The left front leg of a survey drone is a 5 mm spring wire that slides into a socket in the belly. It needs a strut that props it against landing loads and keeps it from sliding out. Take the point where the wire's axis starts in the belly as datum. The strut grips the wire 104 mm along it. On the belly is a 9 mm pad, 59 mm along the wire's direction and, square to the wire, 43 mm forward and 38 mm up; the pad faces down the wire and has a pilot hole for a 2.9 mm screw. A hard landing puts about 60 N on the foot, which can press the strut with up to 230 N. It must survive −30 °C and knocks from ice. Thirty a year are needed.

Grip and pad lie askew to each other, about 73 mm apart, which makes a bent metal strut fiddly and a printed one easy. PA12 is tough and light enough for the load.

The bar is round, 7 mm thick and about 62 mm long. Under 230 N it sees 6 MPa of compression. Its axis also lies up to 2.5 mm off the line from the wire's axis to the middle of the pad, and that bends it by another 17 MPa. The sum, 23 MPa, is about half of the 45 MPa or so that printed PA12 bears. With a modulus of 1,700 MPa it would buckle near 500 N, so it has a factor of about two either way.

At the wire it ends in a sleeve 13 mm long and 10 mm across, with a 5.4 mm bore that leaves 0.2 mm all round for epoxy. At the belly it ends in a flat tab with a sunk seat for the screw's head.

The screw runs parallel to the wire. Leg and brace therefore slide into place together, and the one screw locks both; undoing it takes the leg off for transport or repair.

The model, in build123d:

```python
"""Left brace."""

import functools
import math
from build123d import *

ADD, CUT = Mode.ADD, Mode.SUBTRACT
HERE = Location()
X, Y, Z = Vector(1, 0, 0), Vector(0, 1, 0), Vector(0, 0, 1)
GLUE = 0.2
LEG_D = 5
FOOT_D = 10
LEG_ROOT, LEG_SPLAY, LEG_SLOPE = (120, 10), 23.5, 30
LEG_UPPER = 126
LEG_RADIUS = 200
LEG_BEND = 14
LEG_LOWER = 54
BRACE_AT, BRACE_D, BRACE_PAD, BRACE_TAB = 104, 7, (187, 57, 105), 3
CLEAR_M3 = 3.4


def sin(degrees):
    return math.sin(math.radians(degrees))


def cos(degrees):
    return math.cos(math.radians(degrees))


def spot(frame, at, side=1):
    """The point `at` of a frame; on the right side (-1) its mirror image."""
    p = (frame * Pos(Vector(at))).position
    return Vector(p.X, side * p.Y, p.Z)


def way(frame, along=Z, side=1):
    return spot(frame, along, side) - spot(frame, (0, 0, 0), side)


def put(frame, at, z=Z, x=None, side=1):
    """A place within a frame, by its origin and its z and x axes."""
    x = x or (X if abs(Vector(z).X) < 0.9 else Y)
    return Location(Plane(spot(frame, at, side), x_dir=way(frame, x, side), z_dir=way(frame, z, side)))


def pin(d, z0, z1, at=HERE, mode=ADD):
    with Locations(at * Pos(0, 0, (z0 + z1) / 2)):
        Cylinder(d / 2, abs(z1 - z0), mode=mode)


def bends(corners):
    """For each corner (x, y, radius) of a closed outline: where its arc starts and ends, and its radius, negative where it turns clockwise."""
    out = []
    for before, corner, after in zip(corners[-1:] + corners[:-1], corners, corners[1:] + corners[:1]):
        p, r = Vector(*corner[:2]), corner[2] if len(corner) > 2 else 0
        a, b = (p - Vector(*before[:2])).normalized(), (Vector(*after[:2]) - p).normalized()
        turn = math.atan2(a.cross(b).Z, a.dot(b))
        reach = r * math.tan(abs(turn) / 2)
        out.append((p - a * reach, p + b * reach, math.copysign(r, turn)))
    return out


def outline(corners):
    arcs, edges = bends(corners), []
    for (_, last, _), (start, end, r) in zip(arcs[-1:] + arcs[:-1], arcs):
        if (start - last).length > 1e-6:
            edges.append(Edge.make_line(last, start))
        if r:
            chord = end - start
            sag = r - math.copysign(math.sqrt(r * r - chord.length ** 2 / 4), r)
            edges.append(Edge.make_three_point_arc(start, (start + end) / 2 + chord.normalized().cross(Z) * sag, end))
    return Face(Wire(edges))


def prism(corners, z0, z1, at=HERE, mode=ADD):
    extrude(outline(corners).moved(at * Pos(0, 0, z0)), amount=z1 - z0, dir=way(at), mode=mode)


def rectangle(x0, x1, y0, y1, r=0):
    return [(x0, y0, r), (x1, y0, r), (x1, y1, r), (x0, y1, r)]


LEG_DROP = LEG_UPPER * sin(LEG_SLOPE) + LEG_RADIUS * (cos(LEG_SLOPE - LEG_BEND) - cos(LEG_SLOPE)) + LEG_LOWER * sin(LEG_SLOPE - LEG_BEND)
LEG = Pos(*LEG_ROOT, LEG_DROP + FOOT_D / 2) * Rot(0, 0, 90 - LEG_SPLAY) * Rot(0, LEG_SLOPE, 0)  # x runs down the left leg
BRACE_SEAT = spot(LEG.inverse(), BRACE_PAD)


@functools.cache
def make_left_brace():
    eye, tab = Vector(BRACE_AT, 0, 0), BRACE_SEAT
    toward = Vector(0, -tab.Y, -tab.Z).normalized()
    top, foot = tab + toward * 8 + X * 3.2, eye - toward * 3
    seat = put(HERE, tab, X, toward)
    with BuildPart() as brace:
        pin(LEG_D + 5, -8, 5, put(HERE, eye, X))
        pin(BRACE_D, 0, (top - foot).length, Location(Plane(foot, z_dir=top - foot)))
        prism(rectangle(-4.5, 12.5, -4.5, 4.5, 4.4), 0, BRACE_TAB + 3, seat)
        pin(LEG_D + 2 * GLUE, -12, 12, put(HERE, eye, X), CUT)
        pin(CLEAR_M3, -1, 5, seat, CUT)
        pin(6.2, BRACE_TAB, 10, seat, CUT)
    return brace.part


result = make_left_brace()
```
